- Moving column of a prober's lift: raises the chuck by 20 mm and carries the probing force of 10 kN, up to 150 mm off centre, at the wafer's rim.
- Datum: the lift's axis; z up from the carriage's top, lift down.
- Below: a fixed cap up to z 6, and a 133 mm pulley up to z 35 whose belt leaves rearward.
- Ball nut: 80 mm flange at z 47 to 59, 50 mm body up to z 105. It needs grease from the front, at z 93. Its 32 mm screw ends at z 126.
- Four guide rails, 28 mm wide, on faces at x ±85, y ±55.
- Two fixed 16 mm stop screws at z 95 reach in to x ±75 and limit travel.
- On top: a bearing ring, 165 × 22 mm, seated at z 137, which centres a turning plate and holds it down. The plate's load arrives at x, y ±70, at most 10 kN at one point, and must bypass the ring. The opposite point is then pulled up with 5 kN, which only the ring can hold. A cylinder hangs from the plate through the ring, down to z 131 and up to 37 mm from the axis.
- An optics shelf hangs on the front at y −85. Fixed parts begin at x ±90.
- 20 a year.

The force must go from the turning plate to the ball nut without passing through the bearing ring. So the ram is 170 mm square, and the ring sits in a round pocket of 165.5 mm. The four corners left standing rise level with the ring, right under the load points. Each has about 1,800 mm², so 10 kN gives 5.6 MPa.

The corners only push. With the force at the wafer's rim, the pull of 5 kN at the opposite load point does pass through the ring. It acts 99 mm from the axis and loads the ring's six M5 screws in the ram with up to 3.1 kN each. Screws of class 8.8 are tightened to about 6 kN, so they hold the ring down.

Grey iron suits this, as the plate slides on the corners and the graphite helps the grease. One ram per station is sawn from bar, bored on the lathe and milled, which needs no pattern. The corners are ground, then lapped level with the ring.

- A 136 mm bore below clears the pulley by 1.5 mm all round, so the lift stays low. The rear is open for the belt.
- The nut's flange bears upward against a shoulder, so its screws don't carry the probing force.
- Lands 4 mm high give the rails an edge to lie against.
- Slots 36 mm high over the 16 mm stops leave 20 mm of travel.
- A drilled gallery brings grease to the nut.

The part in build123d (millimetres):

```python
"""Ram. Its four corners are lapped level with the bearing ring, which centres the turning plate: the probing force goes straight down through them.

The origin is on the lift's axis in the ram's underside, 7 mm above the carriage's top. Heights in the code count from the floor, with the carriage's top at 695.
"""

import math
from typing import NamedTuple
from build123d import *

UP = (0, 0, 1)
DOWN = (0, 0, -1)
RIGHT = (1, 0, 0)
FRONT = (0, -1, 0)
BACK = (0, 1, 0)
SIDES = (-1, 1)
CUT = Mode.SUBTRACT
PITCH = {2.5: 0.45, 3: 0.5, 4: 0.7, 5: 0.8, 6: 1, 8: 1.25, 10: 1.5, 12: 1.75, 16: 2, 30: 3.5}
CAP = "ISO4762"
LEAD_IN = 0.8


def pm(half, centre=0):
    """Two places, half to each side of centre."""
    return centre - half, centre + half


def row(count, pitch, centre=0):
    return tuple(centre + (k - (count - 1) / 2) * pitch for k in range(count))


def rect(us, vs, radius=0):
    return [(us[0], vs[0], radius), (us[1], vs[0], radius), (us[1], vs[1], radius), (us[0], vs[1], radius)]


def grid(xs, ys, zs):
    xs, ys, zs = (v if isinstance(v, tuple) else (v,) for v in (xs, ys, zs))
    return [(x, y, z) for x in xs for y in ys for z in zs]


def polar(radius, angle):
    return radius * math.cos(math.radians(angle)), radius * math.sin(math.radians(angle))


def ring(radius, count, z, start=0):
    return [(*polar(radius, start + 360 * k / count), z) for k in range(count)]


def seat(at, out, along=None):
    """A place whose z axis points out of a face."""
    return Location(Plane(origin=at, x_dir=along, z_dir=out))


class Screws(NamedTuple):
    """Like screws of one joint. grip is what they pass before the thread; seats are where their heads bear."""
    m: float
    length: float
    grip: float
    seats: list
    kind: str

    @property
    def size(self):
        return f"{self.kind} M{self.m}x{self.length}"

    def on(self, *places):
        return self._replace(seats=[place * at for place in places for at in self.seats])

    def also(self, out, points):
        return self._replace(seats=self.seats + [seat(p, out) for p in points])


def screws(m, length, grip, out, points, kind=CAP):
    return Screws(m, length, grip, [seat(p, out) for p in points], kind)


BASE_TOP = 470
Z_TRAVEL = 20
GUIDE_H = 45
RAIL_W = 28
RAIL_PITCH = 80
SHOULDER_H = 4
PAD_Z = BASE_TOP + 4
Y_RAIL_Z = PAD_Z + 21
SADDLE_Z = Y_RAIL_Z + GUIDE_H
SADDLE_TOP = SADDLE_Z + 49
X_RAIL_Z = SADDLE_TOP + 21
CARRIAGE_Z = X_RAIL_Z + GUIDE_H
CARRIAGE_TOP = CARRIAGE_Z + 40
RAM_HALF, RAM_H, RAM_Z, Z_RAIL_Y = 85, 130, CARRIAGE_TOP + 7, 55
RAM_TOP = RAM_Z + RAM_H
Z_RAIL_L = 155
Z_RAILS = [seat((s * RAM_HALF, y, CARRIAGE_TOP + 3 + Z_RAIL_L / 2), (s, 0, 0), UP) for s in SIDES for y in pm(Z_RAIL_Y)]
Z_STOP_Z = 790
Z_NUT_Z = 742
Z_NIPPLE = seat((0, -RAM_HALF, Z_NUT_Z + 46), FRONT, RIGHT)
THETA_Z = RAM_TOP + 22


def rail_screws(length):
    return screws(8, 25, 14, UP, grid(row(math.ceil(length / RAIL_PITCH), RAIL_PITCH), 0, 14))


Z_RAIL_SCREWS = rail_screws(Z_RAIL_L).on(*Z_RAILS)
Z_NUT_SCREWS = screws(8, 25, 12, DOWN, ring(32.5, 4, Z_NUT_Z, 45))
RING_OUTER_SCREWS = screws(5, 25, 16, UP, ring(74, 6, RAM_TOP + 16))
SHELF_SCREWS = screws(6, 60, 48, FRONT, grid(pm(45), -RAM_HALF - 48, (770, 806)))


def datum(x, y, z):
    """A piece dimensioned in the machine's coordinates, with its own origin at this point."""
    return Locations((-x, -y, -z))


def outline(points):
    """A face inside the corners (u, v) or (u, v, radius)."""
    runs = []
    for before, here, after in zip(points[-1:] + points[:-1], points, points[1:] + points[:1]):
        corner, radius = Vector(here[:2]), here[2] if len(here) > 2 else 0
        a, b = (Vector(before[:2]) - corner).normalized(), (Vector(after[:2]) - corner).normalized()
        half = math.radians(a.get_angle(b)) / 2
        leg = radius / math.tan(half)
        runs.append([corner + a * leg, corner + (a + b).normalized() * (radius / math.sin(half) - radius), corner + b * leg] if radius else [corner])
    edges = []
    for run, following in zip(runs, runs[1:] + runs[:1]):
        if len(run) == 3:
            edges.append(Edge.make_three_point_arc(*run))
        if (run[-1] - following[0]).length > 1e-6:
            edges.append(Edge.make_line(run[-1], following[0]))
    return Face(Wire(edges))


def prism(axis, span, points, mode=Mode.ADD):
    """Extrudes an outline over a span of an axis. Its corners are (y, z) for X, (x, z) for Y and (x, y) for Z."""
    plane, way = {"X": (Plane.YZ, RIGHT), "Y": (Plane.XZ, BACK), "Z": (Plane.XY, UP)}[axis]
    sketch = Pos(Vector(way) * min(span)) * (plane * outline(points))
    add(Solid.extrude(sketch, Vector(way) * abs(span[1] - span[0])), mode=mode)


def block(xs, ys, zs, mode=Mode.ADD):
    with Locations((min(xs), min(ys), min(zs))):
        Box(*(abs(b - a) for a, b in (xs, ys, zs)), align=Align.MIN, mode=mode)


def bosses(points, way, d, length, mode=Mode.ADD):
    add([Solid.make_cylinder(d / 2, length, Plane(origin=p, z_dir=way)) for p in points], mode=mode)


def turned(*steps, way=UP, at=(0, 0, 0), mode=Mode.ADD):
    """Round steps (diameter, from, to) along one axis."""
    for d, start, end in steps:
        bosses([Vector(at) + Vector(way) * start], way, d, end - start, mode)


def bored(*steps, way=UP, at=(0, 0, 0)):
    turned(*steps, way=way, at=at, mode=CUT)


def lead_ins(points, way, d):
    """Chamfers at the mouths of bores that run this way into the metal."""
    add([Solid.make_cone(d / 2 + LEAD_IN, d / 2 - LEAD_IN, 2 * LEAD_IN, Plane(origin=p, z_dir=way)) for p in points], mode=CUT)


def along_screws(joint, d, start, end):
    add([at * Pos(0, 0, -end) * Solid.make_cylinder(d / 2, end - start) for at in joint.seats], mode=CUT)


def tap(*joints):
    """Threads that go two pitches past each screw, and the core drill three more."""
    for joint in joints:
        pitch = PITCH[joint.m]
        along_screws(joint, joint.m, joint.grip, joint.length + 2 * pitch)
        along_screws(joint, round(joint.m - pitch, 1), joint.grip, joint.length + 5 * pitch)


land = RAM_HALF + SHOULDER_H
with BuildPart() as p, datum(0, 0, RAM_Z):
    prism("Z", (RAM_Z, THETA_Z), rect(pm(RAM_HALF), pm(RAM_HALF), 6))
    block(pm(land), pm(Z_RAIL_Y - RAIL_W / 2), (RAM_Z, THETA_Z))  # the rails lie against its edges
    bored((136, RAM_Z, Z_NUT_Z - 6), (82, RAM_Z, Z_NUT_Z + 12), (50.05, RAM_Z, RAM_TOP), (80, RAM_TOP - 8, RAM_TOP), (128, RAM_TOP - 1, RAM_TOP), (165.5, RAM_TOP, THETA_Z))
    bored((6.8, 0, RAM_HALF - 20), (8, 0, 10), way=BACK, at=Z_NIPPLE.position)  # grease gallery to the ball nut, M8
    lead_ins([(0, 0, Z_NUT_Z + 12)], UP, 50.05)
    prism("Y", (0, RAM_HALF), rect(pm(62), (RAM_Z - 20, Z_NUT_Z - 6), 10.5), CUT)  # belt
    for s in SIDES:  # the stop screws run in these slots
        prism("X", (s * (RAM_HALF - 12), s * land), rect(pm(8.5), (Z_STOP_Z - Z_TRAVEL - 8, Z_STOP_Z + 8), 8.5), CUT)
    tap(Z_RAIL_SCREWS, Z_NUT_SCREWS, RING_OUTER_SCREWS, SHELF_SCREWS)

result = p.part
```
